Live solder joints on a power supply's board face an earthed steel case, and this part separates them. Millimetres: x from the left side, y back from the front, z from the underside.
- Floor top z0.8; left wall face x0.8; right lip face x66.3.
- Board: underside z4, x2.5–65.5, from y31. Mains parts end before y160 and stand beside both walls.
- Standoffs 4.3 across at x/y 29.8/35.3, 7/112.5 and 59/71.3.
- Heat pads 17×7 on the floor at 21.4/150.5 and 46.6/150.5 must touch steel.
- A steel tongue lies on the floor at y90.5–98.5, reaching in to x64.8, top z1.6.
- A latch spring covers the right wall above z20, back to y70.2.
- It slides in from the rear before the board. Up to 400 V, flame-retardant, 100,000 a year.

The space under the board is 3.2, so a thin film does the job: 0.25 flame-retardant polyester, die-cut flat and folded into a trough. It runs from y 30 to 162, past the last mains part.

The two folds differ. The left one is tight, with a 1 mm inside radius. The right one has a radius of 4, so it sweeps over the steel tongue with about 0.2 to spare and still clears the board's corner by 0.3. A tight fold there would need a cut-out for the tongue, just where insulation is wanted.

Both sides rise to z 30. The right side stops at z 19 as far back as y 71.7, so that it never touches the moving latch spring.

Holes of 4.8 pass the three standoffs, and two windows of 19 × 9 let the heat pads reach the floor with 1 mm all round.

CAD program (CadQuery, mm):

```python
"""Liner. Film between the board and the case. Its right fold is unbroken, and sweeps over the cover's tongue"""

import cadquery as cq

WIDTH = 68
SHEET = 0.8
PLAY = 0.1
RIGHT = WIDTH - SHEET
CLINCH_HOLE = 4.2
LEAF_RIVETS = [(53.5, 29.3), (63.7, 29.3)]
LEAF_Z = 20
LINER_T, PAD, PADS = 0.25, (17, 7, 2.8), [(21.4, 150.5), (46.6, 150.5)]
BOARD_Y = (31, 183.5)
MID_SCREWS = [(7, 112.5), (59, 71.3)]  # halve the span under the heavy parts
BOARD_SCREWS = [(29.8, 35.3), *MID_SCREWS, (17.5, 178.8), (55.5, 167)]

left, right, y0, y1 = SHEET + PLAY, RIGHT - SHEET - 2 * PLAY, BOARD_Y[0] - 1, 162
tight, wide = 1 + LINER_T, 4 + LINER_T
high, under_leaf, leaf_end = 30, LEAF_Z - 1, LEAF_RIVETS[1][0] + 8

# The folded film, end on
liner = (
    cq.Workplane("XZ", origin=(0, y0, 0))
    .moveTo(left, high)
    .lineTo(left, SHEET + tight)
    .tangentArcPoint((tight, -tight))
    .lineTo(right - wide, SHEET)
    .tangentArcPoint((wide, wide))
    .lineTo(right, high)
    .lineTo(right - LINER_T, high)
    .lineTo(right - LINER_T, SHEET + wide)
    .tangentArcPoint((LINER_T - wide, LINER_T - wide))
    .lineTo(left + tight, SHEET + LINER_T)
    .tangentArcPoint((LINER_T - tight, tight - LINER_T))
    .lineTo(left + LINER_T, high)
    .close()
    .extrude(-(y1 - y0))
)

# Holes in the floor for the board's screws and the pads
screw_holes = (
    cq.Workplane("XY")
    .pushPoints(BOARD_SCREWS[:3])
    .circle((CLINCH_HOLE + 0.6) / 2)
    .extrude(2 * SHEET)
)
pad_holes = (
    cq.Workplane("XY")
    .pushPoints(PADS)
    .box(PAD[0] + 2, PAD[1] + 2, 2 * SHEET, centered=(True, True, False))
    .edges("|Z")
    .fillet(1)
)

# The right wall stays below the leaf
leaf_notch = (
    cq.Workplane("XY", origin=(right - wide, y0 - 1, under_leaf))
    .box(wide + 1, leaf_end - y0 + 1, high - under_leaf + 1, centered=False)
    .edges("|X")
    .edges(">Y and <Z")
    .fillet(1)
)

result = liner.cut(screw_holes).cut(pad_holes).cut(leaf_notch)
```
